Two parallel 15 mm shafts in a robot's wrist, 92 mm apart, must turn at equal speed in opposite directions, and one gear design should serve both, 800 pieces a year. From the wrist's centre plane, each gear stands against a shim pack at 71 mm and is held by a circlip at 85 mm, under a cover at 90 mm, in a greased pocket of 102 mm diameter round each shaft. Peak torque is 25 N m at 1,810 rpm, and each shaft has two opposite seats, 3 mm deep, for 5 x 5 x 14 mm square-ended keys.

Equal speed over 92 mm gives 46 teeth of module 2 on both shafts. The outside is 96 mm, which leaves 3 mm to the pocket's wall.

The gear fills the 14 mm between shim pack and circlip as a plain disc. It needs no hub, because the keys are as long as the gear is wide. Peak tooth load is 25 / 0.046 = 540 N, or about 48 MPa at the root.

The thin shaft is the harder case. At 7.5 mm radius the keys carry 3.3 kN. Each bears 2 mm high and 14 mm long in the hub. Counting the pair as one and a half keys, that is just under 80 MPa; a single key would see about 119. Hence two opposite keyways.

I hob it from 16MnCr5, broach the keyways, case-harden it and grind bore and flanks. At 8.7 m/s the ground flanks keep it quiet with little backlash. The bore is a tight fit on the ground seat, so the keys don't work loose when the axis reverses.

The model, in CadQuery:

```python
"""Cheek gear. Its axis is z, and z = 0 is the face against the shim pack, 71 mm from the wrist's centre plane."""

import math
import cadquery as cq

LEAD = 0.5  # lead-in chamfers
FIT = 0.01  # off the bore's diameter, for the tight fit on the shaft
BACKLASH = 0.025
KEY = 5  # width
KEYWAY = 2.3  # DIN 6885: depth in the hub
J6_SHAFT = 15  # the gear has an N6 bore on the shaft's k5 seat, and two keys: 79 MPa at the peak torque
MODULE = 2
TEETH = 46
WIDTH = 14
BORE = J6_SHAFT - FIT


def polar(r, angle):
    return r * math.cos(math.radians(angle)), r * math.sin(math.radians(angle))


def flank(module, teeth, backlash, steps=4):
    """(radius, half angle of the tooth) from root to tip, of a 20 degree involute."""
    pitch, pressure = module * teeth / 2, math.radians(20)
    base, root, top = pitch * math.cos(pressure), pitch - 1.25 * module, pitch + module

    def roll(r):
        a = math.acos(min(base / r, 1))
        return math.tan(a) - a

    radii = [root + (top - root) * k / steps for k in range(steps + 1)]
    return [(r, math.degrees((math.pi / 2 - backlash) / teeth + roll(pitch) - roll(r))) for r in radii]


def spur_gear():
    side = flank(MODULE, TEETH, BACKLASH)
    outline = cq.Workplane("XY")
    for k in range(TEETH):
        at = 360 * k / TEETH
        up = [polar(r, at - a) for r, a in side]
        down = [polar(r, at + a) for r, a in side[::-1]]
        outline = outline.lineTo(*up[0]) if k else outline.moveTo(*up[0])
        outline = (
            outline.threePointArc(up[1], up[2])
            .threePointArc(up[3], up[4])
            .lineTo(*down[0])
            .threePointArc(down[1], down[2])
            .threePointArc(down[3], down[4])
        )
    return outline.close().extrude(WIDTH)


# the bore, with its lead-in chamfers
r = BORE / 2
bore = (
    cq.Workplane("XZ")
    .polyline([(0, 0), (r + LEAD, 0), (r, LEAD), (r, WIDTH - LEAD), (r + LEAD, WIDTH), (0, WIDTH)])
    .close()
    .revolve(360, (0, 0), (0, 1))
)

# a second keyway lies opposite the first
keyways = cq.Workplane("XY").rect(2 * (r + KEYWAY), KEY).extrude(WIDTH)

result = spur_gear().cut(bore).cut(keyways)
```
